A robot's brush roller is driven at one end, and this case holds that drive. The datum is the roller's axis at the mounting face: x to the tail, y up, z outboard. The output gear, 21.8 mm across its tips, turns in a 12 x 21 x 5 mm ball bearing that lies inboard of the face. A double gear, 34.4 mm across, runs on a 2.5 mm pin at (5.5, 13.6) and reaches z 11.3. The motor sits inboard at (15.4, 32.2), with a 10 mm pilot and M2.5 screws 16 mm apart on a line at 152 degrees. The deck takes 2.2 mm screws at (18.7, 7.6) and (-8.5, 18.3). A guard lies 13.4 mm below the axis. A jammed roller loads the output teeth with 29 N. Hair and dust surround it; 100,000 are needed a year.

Gear centres have to hold while a jammed roller pushes them apart, so I mould the case in glass-filled nylon. It is a tray 11.8 mm deep with a 2 mm back and 1.8 mm walls, open outboard so that all the gears drop in from one side. Round the output its outside radius is 13.2 mm, which just clears the guard and leaves about 0.4 mm to the teeth inside.

The bearing sits in a ring behind the back, in a 21.05 mm bore 5 mm deep, against a shoulder. The pin stands in a blind 2.47 mm seat, so dust can't enter along it. The pin's end has a 0.25 mm chamfer, so at a jam the seat takes about 23 N on 2.5 x 0.65 mm, or 14 MPa. Three bosses round the rim take a cover's screws. Bearing, pin and motor seats are all in one moulding, so no assembly step sets the centres.

The part in CadQuery (millimetres):

```python
"""Roller gear case."""

import math
import cadquery as cq

DRAFT = 0.6  # degrees, on moulded walls along the pull; screw holes and the seats of bearing, pin and motor have none
SIDES = (1, -1)
PILOT = {2.2: 1.7, 2.9: 2.3, 3.5: 2.8}  # cored holes for thread-forming screws
CLEAR = {2.2: 2.5, 2.9: 3.3, 3.5: 4}
BOSS = {2.2: 4.8, 2.9: 6.2, 3.5: 7.4}


def polar(r, angle, x=0, y=0):
    return x + r * math.cos(math.radians(angle)), y + r * math.sin(math.radians(angle))


def hull_prism(circles, top, bottom):
    """The outline that a belt takes round circles (x, y, r), given anticlockwise, at the top; its sides lean in by the draft down to the bottom."""
    pairs = list(zip(circles, [*circles[1:], circles[0]]))
    normals = [math.degrees(math.atan2(b[1] - a[1], b[0] - a[0]) - math.acos((a[2] - b[2]) / math.dist(a[:2], b[:2]))) for a, b in pairs]
    lean = (top - bottom) * math.tan(math.radians(DRAFT))

    # flat-sided core, from the circles' centres out to the straight walls
    rings = []
    for z, inset in ((bottom, lean), (top, 0)):
        ring = []
        for (a, b), normal in zip(pairs, normals):
            ring += [(*a[:2], z), (*polar(a[2] - inset, normal, *a[:2]), z), (*polar(b[2] - inset, normal, *b[:2]), z)]
        rings.append(ring)
    low, high = rings
    outlines = [low, high] + [[low[i - 1], low[i], high[i], high[i - 1]] for i in range(len(low))]
    faces = [cq.Face.makeFromWires(cq.Wire.makePolygon([cq.Vector(*p) for p in points], close=True)) for points in outlines]
    body = cq.Workplane(obj=cq.Solid.makeSolid(cq.Shell.makeShell(faces)))

    # conical sectors round the corners
    for k, (x, y, r) in enumerate(circles):
        start, sweep = normals[k - 1], (normals[k] - normals[k - 1]) % 360
        sector = cq.Solid.makeCone(r - lean, r, top - bottom, cq.Vector(x, y, bottom), cq.Vector(0, 0, 1), sweep)
        body = body.union(cq.Workplane(obj=sector.rotate(cq.Vector(x, y, 0), cq.Vector(x, y, 1), start)))
    return body


def post(d, x, y, z0, z1, draft=DRAFT):
    """A round boss or cored hole, d across at z0."""
    tip = d / 2 - abs(z1 - z0) * math.tan(math.radians(draft))
    return cq.Workplane(obj=cq.Solid.makeCone(d / 2, tip, abs(z1 - z0), cq.Vector(x, y, z0), cq.Vector(0, 0, math.copysign(1, z1 - z0))))


def pins(d, spots, z0, z1):
    return cq.Workplane("XY", origin=(0, 0, z0)).pushPoints(spots).circle(d / 2).extrude(z1 - z0)


def bore(d, x, y, mouth, end, lead=0.4):
    """A seat for a pin, bush or bearing, with a lead-in chamfer at its mouth."""
    profile = [(0, mouth), (d / 2 + lead, mouth), (d / 2, mouth + math.copysign(lead, end - mouth)), (d / 2, end), (0, end)]
    return cq.Workplane("XZ").polyline(profile).close().revolve(360, (0, 0), (0, 1)).translate((x, y, 0))


GEAR_CASE_SCREWS = [polar(20.2, a) for a in (22, 115)]
MODULE, PINION, WHEEL, ROLLER_TEETH = 0.7, 12, 48, 30
PIN_D = 2.5
PIN_Z = 0.8
STAGE = MODULE * (PINION + WHEEL) / 2
CASE_WALL, CASE_R = 2, 20
ROLLER_TRAIN = [(0, 0), polar(MODULE * (PINION + ROLLER_TEETH) / 2, 68)]
ROLLER_LINE = 62
ROLLER_TRAIN.append(polar(STAGE, ROLLER_LINE, *ROLLER_TRAIN[1]))
ROLLER_CASE_H = 11.8
ROLLER_SCREWS = [polar(22, 185, *ROLLER_TRAIN[1]), polar(23.5, 5, *ROLLER_TRAIN[1]), polar(16.5, 70, *ROLLER_TRAIN[2])]


def motor_screws(at, line, apart=17):
    return [polar(s * apart / 2, line + 90, *at) for s in SIDES]


def gear_case(circles, screws, bearing, high):
    """A tray with screw bosses round its rim, and a seat behind it for the output's ball bearing (outside diameter, width)."""
    body = hull_prism(circles, high, 0).union(post(bearing[0] + 4, 0, 0, 0, -bearing[1]))
    for at in screws:
        body = body.union(post(BOSS[2.2] + 0.8, *at, high, high - 8))
    return (
        body.cut(hull_prism([(x, y, r - 1.8) for x, y, r in circles], high, CASE_WALL))
        .cut(bore(bearing[0] + 0.05, 0, 0, -bearing[1], 0))
        .cut(post(bearing[0] - 3, 0, 0, 0, CASE_WALL, 2))
        .cut(pins(PILOT[2.2], screws, high - 7, high))
    )


ROLLER_CIRCLES = [(0, 0, 13.2), (*polar(0.05, -30, *ROLLER_TRAIN[1]), CASE_R), (*ROLLER_TRAIN[2], 14.5), (*polar(0.05, 150, *ROLLER_TRAIN[1]), CASE_R)]

result = (
    gear_case(ROLLER_CIRCLES, ROLLER_SCREWS, (21, 5), ROLLER_CASE_H)
    .cut(bore(PIN_D - 0.03, *ROLLER_TRAIN[1], CASE_WALL, PIN_Z, 0.3))
    .cut(pins(10.1, [ROLLER_TRAIN[2]], 0, CASE_WALL))
    .cut(pins(2.8, motor_screws(ROLLER_TRAIN[2], ROLLER_LINE, 16), 0, CASE_WALL))
    .cut(pins(CLEAR[2.2], GEAR_CASE_SCREWS, 0, CASE_WALL))
)
```
